Design the upper bar that ties front and rear legs at each side of an isolation table, across a gap of 508 mm; 300 a year, in a dry laboratory. Taking the bar's middle, outer face and top as datum: an angle at each end, 84 mm high, 110 mm long and reaching 42.5 mm in from the outer face, takes the leg's bolts from the table's inner side; 46 mm toward the rear, a brace is clamped to the inner side by a plate 82 mm high, whose raised land is 65 mm high and 3 mm thick; sensor posts stand on top, on M4 screws 218 and 234 mm from the middle and 14 mm in; on the left, sensor leads run inside and come up through 12 mm snap bushes 180 mm from the middle. A person leaning on the table can push its front end sideways with 150 N.

Bolts, leads and clamp all need access from the inner side, while the push wants a stiff section. A channel with lips gives both.

It is laser cut from 3 mm S235 and folded to 98 x 46 mm with 16 mm lips. Inside the bends the web is flat for 86 mm, so the 84 mm angles lie against it. The lips' inner faces are 43 mm from the outer face, just past the angles' 42.5 mm. Between the lips 66 mm stays open, which takes the clamp's 65 mm land, and the plate's ends bear behind them.

At the rear end, 150 N x 508 mm = 76 N m bends the bar sideways. Its section modulus that way is about 5,700 mm³, so the stress is 13 MPa.

All holes are in the top flange and are cut in the flat: four of 4.5 mm for the posts and two of 12 mm for the bushes. They are the same at both ends, so one bar serves left and right.

CAD program (FreeCAD, mm):

```python
"""Upper side bar. Carries the sensor brackets, and their leads inside."""

import FreeCAD as App
import Part
from FreeCAD import Vector

CLEAR = {3: 3.4, 4: 4.5, 5: 5.5, 6: 6.6, 8: 9, 10: 11}  # clearance holes by thread
LEG = 156
LEG_Y = 332
SHEET = 3
BAR_H = 98
BAR_W = 46
BAR_LIP = 16
SIDE_BAR_L = 2 * LEG_Y - LEG
BRACKET_SCREW_IN = 14
BRACKET_SCREWS = (20, 36)
BUSH_HOLE = 12
LEAD_HOLE_Y = 180


def rounded_bar(length, y0, y1, height, radius):
    """Solid bar along x from y0 to y1, its four long edges rounded."""
    box = Part.makeBox(length, y1 - y0, height, Vector(-length / 2, y0, -height / 2))
    long_edges = [e for e in box.Edges if e.BoundBox.XLength > length / 2]
    return box.makeFillet(radius, long_edges)


def flange_hole(x, y, diameter):
    """Cutter for a hole through the upper flange."""
    return Part.makeCylinder(diameter / 2, 3 * SHEET, Vector(x, y, BAR_H / 2 - 2 * SHEET))


def tie_bar(length, screws, screws_in=BAR_W / 2):
    """Lipped channel along x, its web's outer face on y = 0 and its mid-height on z = 0, with holes for M4 screws in the upper flange."""
    lip = BAR_H / 2 - BAR_LIP
    # bent at an inner radius of SHEET
    outside = rounded_bar(length, 0, BAR_W, BAR_H, 2 * SHEET)
    inside = rounded_bar(length + 2, SHEET, BAR_W - SHEET, BAR_H - 2 * SHEET, SHEET)
    mouth = Part.makeBox(length + 2, BAR_W, 2 * lip, Vector(-length / 2 - 1, BAR_W / 2, -lip))
    bar = outside.cut(inside).cut(mouth)
    for x in screws:
        bar = bar.cut(flange_hole(x, screws_in, CLEAR[4]))
    return bar


bar = tie_bar(SIDE_BAR_L, [s * (SIDE_BAR_L / 2 - y) for s in (1, -1) for y in BRACKET_SCREWS], BRACKET_SCREW_IN)
for s in (1, -1):
    bar = bar.cut(flange_hole(s * LEAD_HOLE_Y, BAR_W / 2, BUSH_HOLE))

result = bar.removeSplitter()
Part.show(result)
```
